To steer an AGV wheel unit, this gear walks round a fixed toothed ring. It sits on a gearbox bolted under the unit's top plate. Heights count from the gearbox face.

1. Shaft: 16 mm j6, shoulder at 8, tip at 36, M5 thread in its end, and a 5 mm key standing 2 mm out of it.
2. Fitting must not press on the gearbox's bearings.
3. The plate fills 0 to 16 and has a 36 mm hole for the shaft.
4. Ring: 110 teeth, module 2, 20°, centre distance 145 mm, teeth from 22 to 39.
5. The chassis passes at 44. A 1.5 mm washer and a 2.75 mm screw head go on top of the gear.
6. Peak torque 57.6 N m, both ways.
7. 300 a year.

The centre distance and the ring leave 35 teeth, 74 mm over the tips. At peak the teeth carry 57.6 / 0.035 = 1.65 kN. A face of 12.5 mm gives 1,650 / (12.5 x 2) = 66 MPa before the tooth form factor, well within carburised 16MnCr5.

The teeth stand from 24 to 36.5 mm, inside the ring's width and clear of the plate. A 28 mm hub reaches down through the plate's hole to the shaft shoulder, with 4 mm of air around it. A 0.8 mm fillet joins it to the gear. The hub lies far below the tooth roots, so the hob runs out freely.

The bore is ground to 16.02 mm and slides on by hand. The broached keyway carries the torque and leaves 3.7 mm of hub over it. The top ends 0.5 mm above the shaft, so the washer clamps the gear and not the shaft. With screw and washer it stays 3.25 mm under the chassis.

The part in build123d (millimetres):

```python
"""Steering pinion."""

import math
from build123d import *

KEYWAY = {5: (3.0, 2.3), 6: (3.5, 2.8)}  # DIN 6885: depth in the shaft, in the hub
PRESSURE_ANGLE = 20
KEYED_PLAY = 0.02
LEAD = 0.5
BACKLASH = 0.07
STEER_M = 2
STEER_BACKLASH = 0.1
PINION_TEETH = 35
PINION_LOW = 24
PINION_HIGH = 36.5
REDUCER_SHAFT = 16
REDUCER_SHOULDER = 8
PINION_KEY = (5, 25, 22)
PINION_BORE = REDUCER_SHAFT + KEYED_PLAY  # ground to slide onto the gearbox's j6 shaft, so that no press loads its bearings
PINION_HUB = 28
PINION_FILLET = 0.8


def polar(radius, angle):
    return radius * math.cos(math.radians(angle)), radius * math.sin(math.radians(angle))


def chamfered(outside, inside):
    """Outer and inner lines of a turned piece as (diameter, z). A third number on a corner is its chamfer."""
    loop, lines = outside + inside[::-1], ([], [])
    for k, (d, z, *size) in enumerate(loop):
        corner = Vector(d / 2, z)
        ways = [(Vector(n[0] / 2, n[1]) - corner).normalized() for n in (loop[k - 1], loop[(k + 1) % len(loop)])]
        spots = [corner + way * size[0] for way in ways] if size else [corner]
        lines[k >= len(outside)].extend((2 * spot.X, spot.Y) for spot in spots)
    return lines[0], lines[1][::-1]


def half_section(outside, inside=None):
    outer, inner = chamfered(outside, inside or [(0, outside[0][1]), (0, outside[-1][1])])
    with BuildSketch(Plane.XZ) as section:
        with BuildLine():
            Polyline(*[(d / 2, z) for d, z in outer + inner[::-1]], close=True)
        make_face()
    return section.sketch


def hub_keyway(bore, width):
    with BuildSketch() as way:
        Rectangle(bore / 2 + KEYWAY[width][1], width, align=(Align.MIN, Align.CENTER))
    return way.sketch


def tip_d(module, teeth, shift=0):
    return module * (teeth + 2 + 2 * shift)


def half_tooth(module, teeth, shift, backlash, radius):
    """Half the angle that an involute tooth takes up at a radius."""
    pressure = math.radians(PRESSURE_ANGLE)
    here = math.acos(min(1, module * teeth / 2 * math.cos(pressure) / radius))
    thickness = module * (math.pi / 2 + 2 * shift * math.tan(pressure)) - backlash
    return math.degrees(thickness / (module * teeth) + math.tan(pressure) - pressure - math.tan(here) + here)


def tooth_gaps(module, teeth, shift=0, backlash=BACKLASH, z=0):
    """The gaps of an external gear, with a tooth on +x."""
    root, tip = module * (teeth / 2 - 1.25 + shift), tip_d(module, teeth, shift) / 2 + 0.2
    start = max(root + 0.25 * module, module * teeth / 2 * math.cos(math.radians(PRESSURE_ANGLE)))
    radii = [start + (tip - start) * share for share in (0, 0.4, 1)]
    angles = [half_tooth(module, teeth, shift, backlash, r) for r in radii]
    foot = angles[0] + math.degrees(0.15 * module / root)
    with BuildSketch(Plane.XY.offset(z)) as gaps:
        with BuildSketch(mode=Mode.PRIVATE) as gap:
            with BuildLine():
                near = ThreePointArc(*[polar(r, a) for r, a in zip(radii, angles)])
                far = ThreePointArc(*[polar(r, 360 / teeth - a) for r, a in zip(radii, angles)])
                Polyline(near @ 0, polar(root, foot), polar(root, 360 / teeth - foot), far @ 0)
                Line(near @ 1, far @ 1)
            make_face()
        with PolarLocations(0, teeth):
            add(gap.sketch)
    return gaps.sketch


PINION_TIP = tip_d(STEER_M, PINION_TEETH)
PINION = ([(PINION_HUB, REDUCER_SHOULDER, LEAD), (PINION_HUB, PINION_LOW), (PINION_TIP, PINION_LOW, LEAD), (PINION_TIP, PINION_HIGH, LEAD)],
          [(PINION_BORE, REDUCER_SHOULDER, LEAD), (PINION_BORE, PINION_HIGH, LEAD)])

with BuildPart() as pinion:
    revolve(half_section(*PINION), Axis.Z)
    fillet([edge for edge in pinion.edges().filter_by(GeomType.CIRCLE) if (round(2 * edge.radius), round(edge.arc_center.Z)) == (PINION_HUB, PINION_LOW)], PINION_FILLET)
    extrude(tooth_gaps(STEER_M, PINION_TEETH, backlash=STEER_BACKLASH), PINION_HIGH, mode=Mode.SUBTRACT)
    extrude(hub_keyway(REDUCER_SHAFT, PINION_KEY[0]), PINION_HIGH, mode=Mode.SUBTRACT)

result = pinion.part
```
